Two of these carry the conveyor of a bench bag sealer and let it move 30 mm up and 30 mm in and out. Heights are from the bench, distances forward from the machine's front plate.

The support slides in a steel channel 20 mm wide inside, with its floor at 36 mm and 2 mm bend radii. A fixed M8 carriage bolt crosses the channel 188.5 mm forward at 51 mm height and clamps it. In mid-position, the conveyor's rear wall bears on the support 100 mm forward. An M8 carriage bolt runs forward through both, from 95 mm height with the conveyor down to 125 mm with it up. The conveyor reaches 170 mm further forward, its underside never below 75 mm.

Half its loaded weight is 52 N, 85 mm ahead of the rear wall. Add a 150 N lean on its front edge, all on one support. 6,000 a year.

With two crossing slots, an upright and a long foot, this shape would take a lot of milling. At 6,000 a year I die-cast it in A380 and leave the slots as cast.

The foot is 19.4 mm wide, 0.6 mm under the channel, with its lower edges bevelled to clear the bends. It stays below 72 mm, under the conveyor. Both sides of the foot are cored to a 3.5 mm web with 3.5 mm walls and ribs, so the metal is even.

The upright is 16 mm thick. Its slot leaves 10.1 mm of width, or 10.1 x 16² / 6 = 431 mm³. With the conveyor raised, the moment about the upright's middle is 150 x 178 + 52 x 93 = 31.5 N m, which gives 73 MPa. That is moderate for A380, to be confirmed by test.

The upright's slot is about 9 mm wide and holds the carriage bolt's 8 mm square neck, so the knob tightens one-handed. Its two faces have no draft: the conveyor must clamp flat.

The part in CadQuery (millimetres):

```python
"""Table support."""

import math
import cadquery as cq

DRAFT = 1.5
CORE_DRAFT = 3
M8 = 8
MEMBER_W = 24
MEMBER_T = 2
MEMBER_Z = 34
REACH_Y = -188.5
REACH_Z = 51
REACH = 15
LIFT = 30
SUPPORT_W = MEMBER_W - 2 * MEMBER_T - 0.6
NOSE_Y, NOSE_L, NOSE_H, HEEL_L, UPRIGHT_T, BOLT_SLOT = -270, 14, 4, 28, 16, 9
TABLE_FRONT = -270
TABLE_W = 170
TABLE_REAR = TABLE_FRONT + TABLE_W
TABLE_LOW = 75
CLAMP_Z = 95
UPRIGHT_Z, SUPPORT_WALL, SUPPORT_WEB, SUPPORT_RIBS = (TABLE_LOW + 7, CLAMP_Z + LIFT + 9), 3.5, 3.5, (-242, -159, -128)


def outline(points, workplane):
    """A closed wire through corners (x, y, radius)."""
    corners = []
    for before, here, after in zip(points[-1:] + points[:-1], points, points[1:] + points[:1]):
        p, r = cq.Vector(*here[:2]), here[2]
        u, v = (cq.Vector(*before[:2]) - p).normalized(), (cq.Vector(*after[:2]) - p).normalized()
        half = u.getAngle(v) / 2
        corners.append((p + u * (r / math.tan(half)), p + (u + v).normalized() * (r / math.sin(half) - r), p + v * (r / math.tan(half))))
    wire = workplane.moveTo(corners[0][2].x, corners[0][2].y)
    for start, middle, end in corners[1:] + corners[:1]:
        wire = wire.lineTo(start.x, start.y).threePointArc(middle, end)
    return wire.close()


def oblong(length, width, r=0, at=(0, 0)):
    return [(at[0] + a * length / 2, at[1] + b * width / 2, r) for a, b in ((-1, -1), (1, -1), (1, 1), (-1, 1))]


half, low, high, wall = SUPPORT_W / 2, MEMBER_Z + MEMBER_T, TABLE_LOW - 3, SUPPORT_WALL
back, (root, top) = TABLE_REAR + UPRIGHT_T, UPRIGHT_Z
heel, floor, roof = back + HEEL_L, low + wall, high - wall


def side(x):
    """The outline, drafted all round but for the upright's two faces."""
    d = abs(x) * math.tan(math.radians(DRAFT))
    corners = [(NOSE_Y + d, low + d, 1), (heel - d, low + d, 2), (heel - d, high - 10 - d, 3), (back, root - 2 * d, 3), (back, top - d, 3), (TABLE_REAR, top - d, 2)]
    corners += [(TABLE_REAR, high - d, 2), (NOSE_Y + NOSE_L + d, high - d, 3), (NOSE_Y + d, low + NOSE_H, 2)]
    return outline(corners, cq.Workplane("YZ").workplane(offset=x)).val()


first, last = SUPPORT_RIBS[0] - wall / 2, SUPPORT_RIBS[-1] + wall / 2
pockets = [oblong(b - a - wall, roof - floor, 3, ((a + b) / 2, (floor + roof) / 2)) for a, b in zip(SUPPORT_RIBS, SUPPORT_RIBS[1:])]
pockets.append([(NOSE_Y + 4, floor, 2), (first, floor, 2), (first, roof, 2), (NOSE_Y + NOSE_L + 2, roof, 2)])
pockets.append([(last, floor, 3), (heel - wall, floor, 3), (heel - wall, high - 12, 3), (back - wall, root - 2, 3), (back - wall, CLAMP_Z - 8, 2),
                (TABLE_REAR + wall, CLAMP_Z - 8, 2), (TABLE_REAR + wall, roof, 5), (last, roof, 3)])

part = cq.Workplane(obj=cq.Solid.makeLoft([side(-half), side(0), side(half)], True))

# clear of the channel's bends
bend = cq.Workplane("XZ").polyline([(-half, low), (-half, low + 1.5), (-half + 1.5, low)]).close().extrude(-NOSE_Y)
part = part.cut(bend).cut(bend.mirror("YZ"))

for pocket in pockets:  # cored to a web
    core = outline(pocket, cq.Workplane("YZ").workplane(offset=-half)).extrude(half - SUPPORT_WEB / 2, taper=CORE_DRAFT)
    part = part.cut(core).cut(core.mirror("YZ"))

# the inside corners round the web
part = part.edges().filter(lambda e: abs(abs(e.Center().x) - SUPPORT_WEB / 2) < 1e-3).fillet(1)

slot = outline(
    oblong(2 * REACH + 8.2, BOLT_SLOT, 4, (REACH_Y, REACH_Z)), cq.Workplane("YZ").workplane(offset=-SUPPORT_WEB / 2)
).extrude(SUPPORT_WEB / 2, taper=CORE_DRAFT)
part = part.cut(slot).cut(slot.mirror("YZ"))

# DIN 603 M8 neck
mouth = LIFT + M8 + UPRIGHT_T * math.tan(math.radians(2))
neck = outline(
    oblong(BOLT_SLOT + 0.3, mouth, 0.5, (0, CLAMP_Z + LIFT / 2)), cq.Workplane("XZ").workplane(offset=-back)
).extrude(UPRIGHT_T / 2, taper=2)
part = part.cut(neck).cut(neck.mirror("XZ", (0, TABLE_REAR + UPRIGHT_T / 2, 0)))

result = part
```
